- Fixed foot of a six-axis robot arm; houses the first joint's drive. Datum: floor z = 0, joint axis x = y = 0, rear +y.
- Floor: four M12 bolts, 210 square; two Ø8 locating pins at x ±105, y 80.
- Reducer: ring Ø115, lower face z = 211, twelve M5 on Ø100 from below.
- Motor plate: upper face z = 165, four M5 at x ±55, y −45.3 and −81.3.
- Connector plate: 144 × 132, seat y = 134, centre z = 110, six M4 at x 0, ±66 and z 50, 170.
- Bottom plate: Ø245 × 1.5, four M4 on Ø226.
- Turning skirt: Ø284, underside z = 273; its lip seal sits on Ø237 from z = 265.
- Stop pin: Ø18, upright at y = 160, held from z = 211 to 249 with an M6 from below, in a Ø26 sleeve above that; at z = 279 the drive presses on it with 2.7 kN, and an overrun at full speed strikes it with 10 kN.
- Gauge pin: Ø6 at (−52, 124), up into the skirt.
- Tilting moment 345 N·m, torque 433 N·m.
- Coolant mist; 150 a year.

The base is a closed housing with a heavy tilting load at its top and openings below and behind. At 150 a year, an A356 sand casting round one core gives that shape, with machining only from below, above and the rear.

The body is a Ø250 cylinder with a 5 mm wall. It ends at z = 270, which leaves 3 mm under the skirt. A flat deck would carry the 345 N·m in bending, so the deck is a cone that rises outward and meets the wall over a height of 8 mm, plus fillets. The reducer's ring sits in a recess 3 mm deep. Four bosses hang from the cone for the motor plate.

The foot is about 254 square and 36 high, so the bolt centres lie 21 mm or more from its edges. The stop pin's boss widens from 30 mm at its tip to about 60 at the wall, to spread the blow, and keeps a 6 mm floor under the pin.

CAD program (CadQuery, mm):

```python
"""Base."""

import math
import cadquery as cq

WALL = 5
DRAFT = math.tan(math.radians(1.1))
STOCK = 2.5
LEAD_IN = 0.5  # chamfer of bores and spigots
PILOT = 3  # depth of the recess that centres a reducer
CLEARANCE = {3: 3.4, 4: 4.5, 5: 5.5, 6: 6.6}
GAUGE = 6
FOOT, FOOT_H, FOOT_BOLTS, FOOT_PAD = 254, 36, 210, 100
BASE_R, BASE_H, BASE_BORE_R = 125, 270, 120
FOOT_BLEND = 5
J1_Z, DECK_Z, DECK, DECK_RISE = 211, 201, 8, 33  # face of the J1 reducer; the conical deck that carries it
FLOOR_D = 246
FLOOR_Z = 6
FLOOR_PCD = 226
PANEL_Y = 134
PANEL_Z = 110
PANEL_W = 144
PANEL_H = 132
PANEL_RIM = 12
STOP_Y, STOP_Z, STOP_SOCKET, STOP_FLOOR = 160, 249, 38, 6  # the J1 stop's boss: axis, top, bore and the floor under it
STOP_BOSS = [(112, 64), (STOP_Y + 16, 30)]  # its width at root and tip
STOP_D = 18
STOP_SLEEVE_D = 26
J1_ZERO, J1_LUG_Z = (-52, 124), (250, 263)  # at the rear, under the skirt
SEAL_D = 237
SEAL_H = 5
ZERO_LUG_R = 7

# The J1 reducer
RING_D, RING_PCD, RING_N = 115, 100, 12
RING_FRONT = 9.5  # the hollow shaft stands out of the ring

# The J1 motor
MOTOR_SHAFT = 35
MOTOR_PLATE = 6  # thickness of the plate that carries it

# The J1 belt stage
BELT_PITCH, BELT_LENGTH, MOTOR_TEETH, GEAR_TEETH = 5, 300, 30, 36
free = BELT_LENGTH - BELT_PITCH * (MOTOR_TEETH + GEAR_TEETH) / 2
step = BELT_PITCH * (GEAR_TEETH - MOTOR_TEETH) / math.pi
BELT_CENTRES = round((free + math.sqrt(free**2 - 2 * step**2)) / 4, 2)

J1_REACH = 7.5
J1_SLOTS = [(x, y) for x in (-14, 22) for y in (-55, 55)]  # about the motor's axis, in its own frame
J1_MOTOR_Y = -BELT_CENTRES
J1_MOTOR_Z = J1_Z - RING_FRONT - J1_REACH - MOTOR_SHAFT
J1_BOSSES = [(-y, J1_MOTOR_Y + x) for x, y in J1_SLOTS]
J1_PLATE_Z = J1_MOTOR_Z + MOTOR_PLATE
STOP_FOOT = STOP_Z - STOP_SOCKET - STOP_FLOOR


def level(z):
    return cq.Workplane("XY", origin=(0, 0, z))


def outline(rect, y, grow=0):
    """A rounded rectangle (x0, x1, z0, z1, r) in the front view at y."""
    x0, x1, z0, z1, r = rect
    x0, x1, z0, z1, r = x0 - grow, x1 + grow, z0 - grow, z1 + grow, r + grow
    return (
        cq.Workplane("XZ", origin=(0, y, 0))
        .moveTo(x0 + r, z0)
        .lineTo(x1 - r, z0)
        .tangentArcPoint((r, r))
        .lineTo(x1, z1 - r)
        .tangentArcPoint((-r, r))
        .lineTo(x0 + r, z1)
        .tangentArcPoint((-r, -r))
        .lineTo(x0, z0 + r)
        .tangentArcPoint((r, -r))
        .close()
        .val()
    )


def drawn(rect, *stations):
    """A straight-sided body through an outline at stations (place, growth)."""
    return cq.Workplane(obj=cq.Solid.makeLoft([outline(rect, y, grow) for y, grow in stations], True))


def spun(*points):
    """A body turned about z from (r, z) corners; a corner (r, z, radius) is rounded."""
    profile = cq.Sketch().polygon([p[:2] for p in (*points, points[0])])
    for r, z, radius in (p for p in points if len(p) == 3):
        profile = profile.vertices(cq.selectors.NearestToPointSelector((r, z, 0))).fillet(radius).reset()
    return cq.Workplane("XZ").placeSketch(profile).revolve(360, (0, 0, 0), (0, 1, 0))


def bore(d, depth):
    """The tool of a bore with its lead-in, upwards from its mouth at the origin."""
    r = d / 2
    return spun((0, 0), (r + LEAD_IN, 0), (r, LEAD_IN), (r, depth), (0, depth))


def bore_down(d, depth):
    return bore(d, depth).rotate((0, 0, 0), (1, 0, 0), 180)


def base_outer():
    half = FOOT / 2 - 1
    foot = (
        drawn((-FOOT / 2, FOOT / 2, -STOCK, FOOT_H, 3), (-half, 0), (0, half * DRAFT), (half, 0))
        .faces("<Y or >Y")
        .edges()
        .fillet(2.5)
    )
    blend = spun(
        (0, FOOT_H - 2),
        (BASE_R + FOOT_BLEND + 1, FOOT_H - 2),
        (BASE_R + FOOT_BLEND + 1, FOOT_H),
        (BASE_R - 0.3, FOOT_H + 1.5, FOOT_BLEND),
        (BASE_R - 0.3, FOOT_H + 12),
        (0, FOOT_H + 12),
    ).intersect(cq.Workplane("XY").box(FOOT - 1, FOOT - 3, 200))
    pad = drawn((-FOOT_PAD / 2, FOOT_PAD / 2, -2, FOOT_H - 0.5, 2), (-FOOT / 2 - 1, 0), (-BASE_R + 2, 0.3))
    connector_box = drawn(
        (-PANEL_W / 2, PANEL_W / 2, PANEL_Z - PANEL_H / 2, PANEL_Z + PANEL_H / 2, 8),
        (95, 1.2),
        (PANEL_Y + STOCK, 0),
    )
    tip = STOP_BOSS[-1][0]
    stop = cq.Solid.makeLoft(
        [outline((-w / 2, w / 2, STOP_FOOT - 1, STOP_Z + 1, 4), y, (tip - y) * DRAFT) for y, w in STOP_BOSS]
    )
    lug = drawn(
        (J1_ZERO[0] - ZERO_LUG_R, J1_ZERO[0] + ZERO_LUG_R, *J1_LUG_Z, 3),
        (J1_ZERO[1] - 18, 0.5),
        (J1_ZERO[1] + ZERO_LUG_R, 0),
    )
    return (
        foot.union(level(0).circle(BASE_R).extrude(BASE_H + STOCK))
        .union(blend)
        .union(pad)
        .union(connector_box)
        .union(cq.Workplane(obj=stop))
        .union(lug)
    )


def base_room():
    under, top, lip = DECK_Z - 2, J1_Z + PILOT + STOCK, SEAL_D / 2 - 4
    room = spun(
        (0, -8),
        (BASE_BORE_R, -8),
        (BASE_BORE_R, DECK_Z + DECK_RISE, 4),
        (58, under),
        (32, under),
        (32, J1_Z + 2),
        (53, J1_Z + 2),
        (53.5, top),
        (71, top, 10),
        (BASE_BORE_R, DECK_Z + DECK_RISE + DECK, 6),
        (BASE_BORE_R, BASE_H - 13),
        (lip, BASE_H - 7),
        (lip, BASE_H + 8),
        (0, BASE_H + 8),
    )
    width, height = PANEL_W - 2 * PANEL_RIM, PANEL_H - 2 * PANEL_RIM
    for w, end in ((width, PANEL_Y + 8), (width + 2 * (PANEL_RIM - WALL - 1), PANEL_Y - PANEL_RIM)):
        window = (
            cq.Workplane("XZ", origin=(0, 80, PANEL_Z))
            .rect(w, height)
            .extrude(80 - end)
            .edges("|Y")
            .fillet(4)
        )
        room = room.union(window)
    for x, y in J1_BOSSES:
        deck = under + (DECK_RISE + 2) * (math.hypot(x, y) - 58) / (BASE_BORE_R - 58)
        z = J1_PLATE_Z - 2
        boss = cq.Solid.makeCone(14 / 2, 17 / 2, round(deck) + 5.5 - z, cq.Vector(x, y, z), cq.Vector(0, 0, 1))
        room = room.cut(cq.Workplane(obj=boss))
    return room.cut(level(3).polarArray((FLOOR_PCD + 4) / 2, 45, 360, 4).circle(8).extrude(19))


base = (
    base_outer()
    .cut(base_room())
    .intersect(cq.Workplane("XY").box(600, 600, BASE_H, centered=(True, True, False)))
    .cut(
        cq.Workplane("XY", origin=(0, PANEL_Y, 0))
        .box(600, 200 - PANEL_Y, STOP_FOOT - 10, centered=(True, False, False))
    )
    # seat of the dust seal
    .cut(level(BASE_H).circle(BASE_R + 5).circle(SEAL_D / 2).extrude(-SEAL_H))
)

# floor
base = base.cut(bore(FLOOR_D, FLOOR_Z))
base = base.cut(level(FLOOR_Z).polarArray(FLOOR_PCD / 2, 45, 360, 4).circle(4 / 2).extrude(9))

# location
base = base.cut(level(0).pushPoints([(-FOOT_BOLTS / 2, 80), (FOOT_BOLTS / 2, 80)]).circle(8 / 2).extrude(12))

# plate seats, plate
base = base.cut(level(J1_PLATE_Z).pushPoints(J1_BOSSES).circle(18 / 2).extrude(-4))
base = base.cut(level(J1_PLATE_Z).pushPoints(J1_BOSSES).circle(5 / 2).extrude(12.5))

# ring seats
base = base.cut(level(DECK_Z).polarArray(RING_PCD / 2, 180 / RING_N, 360, RING_N).circle(10 / 2).extrude(-4))

# bolt seats, bolts
base = base.cut(level(FOOT_H - 1).rarray(FOOT_BOLTS, FOOT_BOLTS, 2, 2).circle(26 / 2).extrude(6))
base = base.cut(level(0).rarray(FOOT_BOLTS, FOOT_BOLTS, 2, 2).circle(13.5 / 2).extrude(FOOT_H))

# deck, pilot, ring
base = base.cut(level(J1_Z + PILOT).circle(132 / 2).extrude(4))
base = base.cut(bore_down(RING_D, PILOT).translate((0, 0, J1_Z + PILOT)))
base = base.cut(
    level(J1_Z)
    .polarArray(RING_PCD / 2, 180 / RING_N, 360, RING_N)
    .circle(CLEARANCE[5] / 2)
    .extrude(DECK_Z - J1_Z)
)

# panel
base = base.cut(
    cq.Workplane("XZ", origin=(0, PANEL_Y, PANEL_Z))
    .rarray((PANEL_W - PANEL_RIM) / 2, PANEL_H - PANEL_RIM, 3, 2)
    .circle(4 / 2)
    .extrude(8.5)
)

# stop seat, stop, stop screw, stop screw seat
base = base.cut(level(STOP_Z).center(0, STOP_Y).circle((STOP_SLEEVE_D + 2) / 2).extrude(4))
base = base.cut(bore_down(STOP_D, STOP_SOCKET).translate((0, STOP_Y, STOP_Z)))
base = base.cut(level(STOP_FOOT).center(0, STOP_Y).circle(CLEARANCE[6] / 2).extrude(STOP_FLOOR))
base = base.cut(level(STOP_FOOT).center(0, STOP_Y).circle(12 / 2).extrude(-4))

# zero
base = base.cut(
    level(J1_LUG_Z[0] - 1).center(*J1_ZERO).circle(GAUGE / 2).extrude(J1_LUG_Z[1] - J1_LUG_Z[0] + 2)
)

result = base
```
